When a shuttle fixture is inside a press, its entrance tunnel must be plugged against fingers. The plug rides on the fixture's front edge and the operator should see through it.

Datum: middle of that edge, at the fixture's underside. The fixture is 500 wide and 15 thick, with M5 threads in its edge at x -210, -26 and 158, 7.5 up. The tunnel's walls are at x ±254 and its roof is 89 up. A cable chain, 36 wide and 22 high, passes through at x 210, centred 28.5 up.

The nearest pinch point is 24 behind the edge. By ISO 13857, gaps up to 4 need 2 of distance, and gaps up to 6 need 10. At the shuttle's halt, the tunnel still reaches 20 in front of the edge. A hand may push the top with 50 N. Four a year.

A flat polycarbonate plate does it: clear, tough, and routed from sheet with its film on.

I make it 500 x 85, which leaves 4 at both walls and the roof. At 6 thick, its front face is 30 from the pinch point. Even if wear or misalignment opened a gap to 6, the standard would ask for only 10.

The chain passes through a window of 42 x 28, with 3 all round and 4 mm corner radii, which keep cracks from starting there. Three 5.5 mm holes match the fixture's threads.

A 50 N push at the top bends the 70 that stands above the fixture. Counting only 170 of its width, that is 50 x 70/(170 x 6) = 3.4 MPa and about 0.8 of movement, small beside the 24 behind the plate.

CAD program (CadQuery, mm):

```python
"""Fixture guard. Stands on the fixture's front edge and fills the tunnel; the chain passes through its window. y runs up from the fixture's underside."""

import math
import cadquery as cq

CLEAR = {3: 3.4, 4: 4.5, 5: 5.5, 6: 6.6, 8: 9, 10: 11}
GUARD_T = 6
Z_DECK = 1000
DECK_T = 20
CARRIAGE = (34, 61, 28)
RISER_H = 28
Z_SLIDE = Z_DECK + DECK_T + CARRIAGE[2] + RISER_H
SLIDE = (360, 440, 20)
Z_FIXTURE, FIXTURE = Z_SLIDE + SLIDE[2], (500, 630, 15)
SHUTTLE_CHAIN = dict(width=36, height=22, pitch=37, fixed=4, bend=6, moving=9, rolling=(0, 5), closing=(7, 9), ends=(56, 56))
X_SHUTTLE_CHAIN = 210
TUNNEL_GAP = 4
Z_TUNNEL = 1185
FIXTURE_GUARD_BOLTS, CHAIN_WINDOW_GAP = (-210, -26, 158), 3


def chain_span(c):
    """From the pivots of one leg to those of the other."""
    return c["pitch"] / math.tan(math.pi / 2 / c["bend"])


def slab(size, radius, centre):
    return (
        cq.Workplane("XY")
        .center(*centre)
        .rect(*size)
        .extrude(GUARD_T)
        .edges("|Z")
        .fillet(radius)
    )


def standing(size, radius=3):
    """A plate that stands on its edge at y = 0."""
    return slab(size, radius, (0, size[1] / 2))


SHUTTLE_CHAIN_SEAT = (chain_span(SHUTTLE_CHAIN) - (Z_FIXTURE + FIXTURE[2] - Z_DECK)) / 2

window = [SHUTTLE_CHAIN[size] + 2 * CHAIN_WINDOW_GAP for size in ("width", "height")]

bolt_holes = (
    cq.Workplane("XY")
    .pushPoints([(x, FIXTURE[2] / 2) for x in FIXTURE_GUARD_BOLTS])
    .circle(CLEAR[5] / 2)
    .extrude(GUARD_T)
)

result = (
    standing((FIXTURE[0], Z_TUNNEL - TUNNEL_GAP - Z_FIXTURE))
    .cut(slab(window, 4, (X_SHUTTLE_CHAIN, FIXTURE[2] + SHUTTLE_CHAIN_SEAT)))
    .cut(bolt_holes)
)
```
